Please design the piece that joins a drive wheel to its gearbox shaft. All distances run outward from the gearbox's mounting face. The shaft is 16 mm, from a 20 mm shoulder at 10 mm to its end at 44 mm, with an M5 thread in the end and a 5 x 5 x 25 parallel key (DIN 6885) centred at 26 mm. Four M5 cap heads stand round the shaft up to 13 mm out, their nearest edges 23.9 mm from the axis. The wheel's web lies from 28 to 35 mm, with a 28 mm bore and four 6.6 mm holes on a 44 mm circle; it is open to 101 mm across on both sides. The wheel must come off without disturbing the shaft joint. Torque is 10 N m, with peaks of 25, and the floor can push up with 1,300 N. Dry indoor use; 800 a year.

The key sets the material. At 25 N m it presses with 25 / 0.008 = 3,125 N on about 20 x 2 mm of keyway wall, or 78 MPa, which C45 bears easily. The part is round, so I turn it, broach the keyway and zinc-plate it.

A 30 mm neck starts at the shaft's shoulder and passes between the gearbox screws. The 60 mm flange begins at 19 mm, 6 mm clear of their heads, and ends at 28 mm, where the wheel seats. Its 9 mm thickness takes four M6 threads on the 44 mm circle, so the wheel comes off by itself.

A pilot 0.04 mm under 28 mm carries the 1,300 N, which keeps that load off the screws. The hub ends at 45.5 mm, 1.5 mm beyond the shaft. A washer and end screw therefore clamp the hub against the shoulder and don't bottom on the shaft.

The part in CadQuery (millimetres):

```python
"""Wheel hub. Keyed on the gearbox's shaft; z runs outward from the gearbox's mounting face."""

import cadquery as cq

SHAFT_D, SHAFT_FROM, SHAFT_TO = 16, 10, 44
KEY = (25, 5, 5)
KEYWAY_TO = 10.3
HUB_NECK, HUB_FLANGE, HUB_PILOT, WHEEL_PCD = 30, 60, 28, 44
FLANGE_FROM = 19
WEB_FROM = 28
HUB_TO = SHAFT_TO + 1.5
LEAD_IN, SLIP = 0.5, 0.04  # chamfer of seats, and what a pilot is smaller than its bore


def half_section(*points):
    """Radius and height of a turned piece, to be revolved about z."""
    return cq.Workplane("XZ").polyline(points).close()


WHEEL_BOLTS = cq.Workplane("XY").polarArray(WHEEL_PCD / 2, 0, 360, 4)

hole, neck, pilot, flange, c = SHAFT_D / 2, HUB_NECK / 2, (HUB_PILOT - SLIP) / 2, HUB_FLANGE / 2, LEAD_IN
section = half_section((hole, SHAFT_FROM + c), (hole + c, SHAFT_FROM), (neck - c, SHAFT_FROM), (neck, SHAFT_FROM + c),
                       (neck, FLANGE_FROM), (flange - c, FLANGE_FROM), (flange, FLANGE_FROM + c), (flange, WEB_FROM - c), (flange - c, WEB_FROM),
                       (pilot, WEB_FROM), (pilot, HUB_TO - c), (pilot - c, HUB_TO), (hole, HUB_TO))
hub = (
    section.revolve(360, (0, 0, 0), (0, 1, 0))
    .cut(cq.Workplane("XY").box(KEYWAY_TO, KEY[1], HUB_TO, centered=(False, True, False)))
    .cut(WHEEL_BOLTS.circle(3).extrude(HUB_TO))
)

result = hub
```
